- The foot of a 2,040 tall measuring column; the column's squareness starts here.
- Datum: the column's axis, x and y across it.
- Above: a square steel tube, 140 outside with 8 of wall. A counterweight 120 square comes down 3 into the middle of the foot.
- Below: a milled iron base with M16 threads at (±115, ±32) and 10 mm dowels at (±115, 0).
- Two rubber buffers, 20 across with M6 × 18 studs, stand on it at (100, 72) and (−100, −72).
- Room: 190 from the axis every way.
- Load: 500 N of push at 1.8 m, or 0.9 kN m. The column may lean by no more than 0.1 over its height before trimming.
- 20 a year.

Strength is easy: even across the short side it is 900 / 0.064 = 14 kN on two M16 screws. Squareness rules. An error of 0.01 over the 280 length leans the column by 0.01 × 2,040 / 280 = 0.07, and over the 190 width by 0.11, so the foot must be truer than that. So the plate is cut over thickness, welded to the tube and stress relieved with it, and its underside milled and ground only after that, square to the column's tracks. It finishes 20 thick.

Mild steel welds to the tube without trouble, and laser cutting gives outline, opening and screw holes in one go. The opening is 124 square like the tube's inside, so the weight meets no step. At 280 × 190 the flange leaves room for screw heads and weld around the tube. Its corners are cut by 25, and the upper rim is chamfered by 0.5 for hands.

The model, in CadQuery:

```python
"""Column flange."""

import cadquery as cq

COLUMN_TUBE = 140
COLUMN_WALL = 8
COLUMN_R = 10
FLANGE, FLANGE_T, FLANGE_CLIP = (280, 190), 20, 25
FLANGE_BOLTS, FLANGE_DOWELS = [(x, y) for x in (-115, 115) for y in (-32, 32)], ((-115, 0), (115, 0))
Z_BUFFERS = ((100, 72), (-100, -72))
CLEAR = {3: 3.4, 4: 4.5, 5: 5.5, 6: 6.6, 8: 9, 10: 11, 12: 13.5, 16: 17.5, 20: 22}
LEAD_IN = 0.5
EDGE_BREAK = 0.5

window = (
    cq.Workplane("XY")
    .rect(COLUMN_TUBE - 2 * COLUMN_WALL, COLUMN_TUBE - 2 * COLUMN_WALL)
    .extrude(FLANGE_T)
    .edges("|Z")
    .fillet(COLUMN_R - COLUMN_WALL)
)

flange = (
    cq.Workplane("XY")
    .rect(*FLANGE)
    .extrude(FLANGE_T)
    .edges("|Z")
    .chamfer(FLANGE_CLIP)
    .faces(">Z")
    .edges()
    .chamfer(EDGE_BREAK)
    .cut(window)
    .faces(">Z")
    .workplane(origin=(0, 0, FLANGE_T))
    .tag("top")
    .pushPoints(FLANGE_BOLTS)
    .hole(CLEAR[16])
    .workplaneFromTagged("top")
    .pushPoints(FLANGE_DOWELS)
    .cskHole(10, 10 + 2 * LEAD_IN, 90)
    .workplaneFromTagged("top")
    .pushPoints(Z_BUFFERS)
    .hole(6)
)

result = flange
```
